Inside a press column, a light-curtain bar 30 mm wide and 0.4 kg in mass must be held upright, its back 115 mm in front of the face of a 100 mm wide steel upright and its middle 1,115 mm above the floor, in line with a mirror on a post outside. The bar swivels in its own feet for aiming and is held by two M4 screws 346 mm apart; an M8 plug enters the middle of its back, with the cable coming out of the upright directly behind. Measured from the upright's centreline, a moving lift carriage passes 28 mm to one side and a sheet cover stands 50 mm to the other; 240 are needed a year, indoors.

The bar weighs only 4 N, so this is a matter of position and of room for a plug. A strip bent into a U gives both: its legs are welded to the upright, and its web carries the bar 115 mm out. Behind the web 111 mm stay free, in which the cable can turn, and a 16 mm hole in the middle lets it through to the socket.

The strip is 30 mm wide, like the bar, and so passes the carriage with 13 mm to spare. At 390 mm overall, the U keeps both screws clear of the bends.

S235 sheet of 4 mm gives each M4 thread nearly six turns, so no nuts have to be held behind the web. The blank is laser-cut, bent twice, tapped, welded and painted. What the weld pulls out of line, the bar's swivel feet take up.

The part in CadQuery (millimetres):

```python
"""Curtain bracket. Its two legs are welded to an upright at z = 0.

y runs along the upright and z away from it; the origin lies 1,115 above the floor.
"""

import cadquery as cq

SIDES = (-1, 1)
CURTAIN_Y = 1500
STICK_W = 30
STICK_SCREWS = 346
STICK_BRACKET_L = 390
STICK_BRACKET_T = 4
BASE_Y = 1270
UPRIGHT = 100
COLUMN_WAY = 16


def arch(length, height, radius):
    """Block standing on z = 0, with the upper edge at each end of its length rounded."""
    return (
        cq.Workplane("XY")
        .box(STICK_W, length, height, centered=(True, True, False))
        .edges("|X and >Z")
        .fillet(radius)
    )


t, top = STICK_BRACKET_T, CURTAIN_Y - STICK_W / 2 - BASE_Y - UPRIGHT

# The inside radius is one thickness
result = (
    arch(STICK_BRACKET_L, top, 2 * t)
    .cut(arch(STICK_BRACKET_L - 2 * t, top - t, t))
    .faces(">Z")
    .workplane(origin=(0, 0, top))
    .pushPoints([(0, s * STICK_SCREWS / 2) for s in SIDES])
    .hole(4, t)
    .faces(">Z")
    .workplane(origin=(0, 0, top))
    .hole(COLUMN_WAY, t)
)
```
